Where a heavy charging cable leaves a connector's handle, it is bent every day and rained on. This part guards and seals that exit.

- Cable: 14 mm rubber jacket, clamped further inside; the part need not hold its pull.
- Handle: two halves that close round the part. Their end wall is 4 mm thick, with a 23 mm hole.
- Outside, the end face is flat for 17 mm round the hole's centre. Inside, there is 14 mm of radius behind the wall.
- The part is pushed along the cable before the handle is closed, and must not turn loose or pull out afterwards.
- The cable must not kink at the handle's edge when it hangs or is tugged sideways.
- IP54, sun, -25 to +40 C.

Needed: 30,000 a year.

The exit needs something soft that stiffens toward the handle, so that the bend spreads along the cable. I mould it in TPE. It is 33 mm long outside the handle and tapers from 29 mm at the root to 22 mm at the tip. Near the tip, four grooves 1.6 mm deep make it more supple, and at least 3.2 mm of material stays under them.

The neck is 23.4 mm across for the 23 mm hole, and the bore is 13.1 mm for the 14 mm jacket. The wall of 5.15 mm is pressed into 4.5 mm of room, a squeeze of 13%, which seals both the jacket and the hole. A collar of 26.4 mm behind the wall is trapped when the halves close, so no glue or screw is needed.

The bore flares by 0.8 mm a side at the tip, and the outer edge there is rounded. The mould parts along the axis, and a pin forms the bore.

The part in OpenSCAD (millimetres):

```openscad
// Boot.

$fn = 96;

eps = 0.01;
CABLE_D = 14;
LEAD_IN = 0.8;  // where a jacket is pushed into rubber
REAR_WALL = 4;
BOOT_L = 33;
BOOT_D = [29, 22];  // root, tip
BOOT_NECK = 23;
BOOT_BORE = CABLE_D - 0.9;
BOOT_GROOVES = [4, 3.6];  // count, pitch
TIP_FILLET = 1.5;

bore = BOOT_BORE / 2;
neck = BOOT_NECK / 2 + 0.2;
root = BOOT_D[0];
tip = BOOT_D[1];
count = BOOT_GROOVES[0];
pitch = BOOT_GROOVES[1];

// The rounded outer corner at the tip, from the cone down to the end face
function tip_corner(r, steps = 16) =
    let (
        slope = atan((root - tip) / 2 / BOOT_L),
        x = tip / 2 - r * tan((90 - slope) / 2)
    )
    [for (i = [0 : steps])
        let (a = -slope - (90 - slope) * i / steps)
        [x + r * cos(a), r - BOOT_L + r * sin(a)]];

module body_profile() {
    polygon(concat(
        [
            [bore, REAR_WALL + 2.5],
            [neck + 1.5, REAR_WALL + 2.5],
            [neck + 1.5, REAR_WALL],
            [neck, REAR_WALL],
            [neck, 0],
            [root / 2, 0]
        ],
        tip_corner(TIP_FILLET),
        [
            [bore + LEAD_IN, -BOOT_L],
            [bore, 2 * LEAD_IN - BOOT_L]
        ]
    ));
}

module groove_profile() {
    polygon([[1, -0.9], [1, 0.9], [-1.6, 0.5], [-1.6, -0.5]]);
}

module boot() {
    rotate_extrude()
        difference() {
            body_profile();
            for (k = [1 : count]) {
                z = pitch * k;
                r = tip / 2 + (root - tip) / 2 * z / BOOT_L;
                translate([r, z - BOOT_L]) groove_profile();
            }
        }
}

boot();
```
